Design the surface that a 70 mm card strip slides over on its way into a music movement's rollers. Using x along the strip, y from its centreline and z from the base's underside, the card enters near x 7 at z 16.8 and must be level at z 15.14 from x 37 to 47.8, just before the rollers meet at x 54.5. A cover plate presses the card on the entry part and on the level part, with about 2.5 N in all. The table fits between walls 70.4 mm apart, which have 0.7 mm bumps at x 13.7, z 13.5 and 19.3. Below are a floor at z 7.4 from x 9 to 41, an M2.5 thread at (3.4, 0) on a pad at z 5, and a steel comb within 30.3 mm of the centreline, up to x 49.5 and z 13.4, whose tines spring up about 1 mm. Its two screws have 5.6 mm heads at (27.2, −18) and (19.3, 18) that reach z 15.8. A driver must reach a screw at (12.4, −28.4). Yearly need: 100,000.

The card has to drop 1.66 mm without a kink. I use a flat shelf to x 22.5, a 7° slope about 13.6 mm long, and then a level land to x 47.8. All of it is one sheet of 0.5 mm DC01 steel, formed in a progressive die and nickel plated.

The entry edge turns down over a 1.2 mm inner radius, so the card meets no cut edge. From there a leg 8 mm wide runs down to the single screw. Two more legs, at x 39, stand on the floor and hold up the level end under the cover's push.

The table is 68.5 mm wide over these two legs, so they slide past the bumps with 0.25 mm to spare on each side. Only a tab on each side at x 13.7 reaches out to 0.2 mm from the wall, and these centre it.

At x 27.2 the slope's underside is at about z 15.7, lower than the screw head, so a 6.2 mm hole surrounds the head. The other head is under the flat shelf, 0.5 mm clear. A 3.8 mm hole lets the driver through, but only a slim one: the M2.5 screw there needs a no. 1 cross bit with a shank of 3.5 mm or less, as the common 4.5 mm blade does not pass.

The model, in FreeCAD:

```python
"""Strip table."""

from math import cos, radians, sin

import FreeCAD as App
import Part
from FreeCAD import Vector

CHANNEL = 70.4  # takes the standard 70 mm strip
STAR = (54.5, 11.5)
SCREW_HOLE = 2.7
TIP_X = STAR[0] - 5.05
TINE_L, TINE_TAPER = 20.9, 0.22  # from the back to the tip at y = 0, and its growth toward the bass
COMB_SCREW_Y = 18
COMB_SCREW_BACK = 5.3
FRAME_T = 0.8
FRAME_Z = 6.6
ENTRY_X = 7
FLOOR_X = (9, 41)
DIMPLE_X, DIMPLE_Z, DIMPLE_D, DIMPLE_H = 13.7, (13.5, 19.3), 2.3, 0.7
ACCESS, ACCESS_D = (12.4, -28.4), 3.8
TABLE_T, TABLE_Z, TABLE_SCREW, TABLE_PAD = 0.5, 16.8, (3.4, 0), 5
SHELF_X, SLOPE, HEAD_HOLE = 22.5, 7, 6.2  # the table slopes from its shelf down to a land before the nip
GUIDE_R = 0.5
GUIDE_END = 47.8
TONGUE_L = 5.3
TONGUE_ANGLE = 18
LAND_Z = TABLE_Z - GUIDE_R * (1 - cos(radians(TONGUE_ANGLE))) - TONGUE_L * sin(radians(TONGUE_ANGLE))  # top of the level land, on which the cover plate's bent-down tongues press the card


def root_x(y):
    return TIP_X - TINE_L - TINE_TAPER * y


COMB_SCREWS = [(root_x(y) - COMB_SCREW_BACK, y) for y in (-COMB_SCREW_Y, COMB_SCREW_Y)]


def tab(placement, width, length, t, radius=0, hole=None):
    """A flange with rounded end corners, and a hole given as x, y and diameter."""
    flange = Part.makeBox(width, length, t, Vector(-width / 2, 0, 0))
    if radius:
        corners = [
            e for e in flange.Edges
            if abs(e.CenterOfMass.z - t / 2) < 1e-6 and e.CenterOfMass.y > length / 2
        ]
        flange = flange.makeFillet(radius, corners)
    if hole:
        x, y, diameter = hole
        flange = flange.cut(Part.makeCylinder(diameter / 2, t, Vector(x, y, 0)))
    flange.Placement = placement
    return flange


def bend(start, outward, width, angle, t, r, up=Vector(0, 0, 1)):
    """A bend in sheet, from the middle of its start on the underside; and the underside of the flange that follows."""
    side = outward.cross(up)
    axis_h = t + r if angle > 0 else -r
    a, b = start - side * (width / 2), start + side * (width / 2)
    section = Part.Face(Part.makePolygon([a, b, b + up * t, a + up * t, a]))
    axis = side if angle > 0 else side * -1
    corner = section.revolve(start + up * axis_h, axis, abs(angle))
    normal = up * cos(radians(angle)) - outward * sin(radians(angle))
    rotation = App.Rotation(side, normal.cross(side), normal, "ZXY")
    return corner, App.Placement(start + (up - normal) * axis_h, rotation)


t, r, nose, under = TABLE_T, 0.3, 1.2, TABLE_Z - TABLE_T
x0, leg_w, tab_w, clear = ENTRY_X + t + nose, 8, 4, 0.25
half, wide = (CHANNEL / 2 - gap - t - r for gap in (DIMPLE_H + clear, 0.2))
run = (TABLE_Z - LAND_Z - (t + 2 * r) * (1 - cos(radians(SLOPE)))) / sin(radians(SLOPE))

# Shelf, on which the cover plate lies
shelf = Part.makeBox(SHELF_X - x0, 2 * half, t, Vector(x0, -half, under))
shelf = shelf.fuse(Part.makeBox(tab_w, 2 * wide, t, Vector(DIMPLE_X - tab_w / 2, -wide, under)))
shelf = shelf.cut(Part.makeCylinder(ACCESS_D / 2, t, Vector(ACCESS[0], ACCESS[1], under)))
parts = []

# Slope, with a hole round the head of the treble comb screw
corner, slope = bend(Vector(SHELF_X, 0, under), Vector(1, 0, 0), 2 * half, -SLOPE, t, r)
head_hole = (-COMB_SCREWS[0][1], COMB_SCREWS[0][0] - SHELF_X, HEAD_HOLE)
parts += [corner, tab(slope, 2 * half, run, t, hole=head_hole)]

# Land, which leads the strip level into the nip
slope_y = slope.Rotation.multVec(Vector(0, 1, 0))
slope_z = slope.Rotation.multVec(Vector(0, 0, 1))
corner, land = bend(slope.multVec(Vector(0, run, 0)), slope_y, 2 * half, SLOPE, t, r, slope_z)
parts += [corner, tab(land, 2 * half, GUIDE_END - land.Base.x, t, 1)]

# Tabs that centre it, just above the lower dimples, and legs that stand on the frame's floor
for x, y, top, bottom in (
    (DIMPLE_X, wide, under, DIMPLE_Z[0] + DIMPLE_D / 2 + clear),
    (FLOOR_X[1] - tab_w / 2, half, LAND_Z - t, FRAME_Z + FRAME_T),
):
    for side in (-1, 1):
        corner, skirt = bend(Vector(x, side * y, top), Vector(0, side, 0), tab_w, -90, t, r)
        parts += [corner, tab(skirt, tab_w, top - r - bottom, t, 0.3)]

# Rounded nose, leg and foot
corner, apron = bend(Vector(x0, 0, under), Vector(-1, 0, 0), 2 * half, -90, t, nose)
leg = under - nose - TABLE_PAD - t - r
parts += [corner, tab(apron, 2 * half, 2, t, 1), tab(apron, leg_w, leg, t)]
corner, foot = bend(
    apron.multVec(Vector(0, leg, 0)), Vector(0, 0, -1), leg_w, 90, t, r, Vector(-1, 0, 0)
)
screw_hole = (0, ENTRY_X - r - TABLE_SCREW[0], SCREW_HOLE)
parts += [corner, tab(foot, leg_w, 6, t, 2.5, screw_hole)]

result = shelf.multiFuse(parts).removeSplitter()
Part.show(result)
```
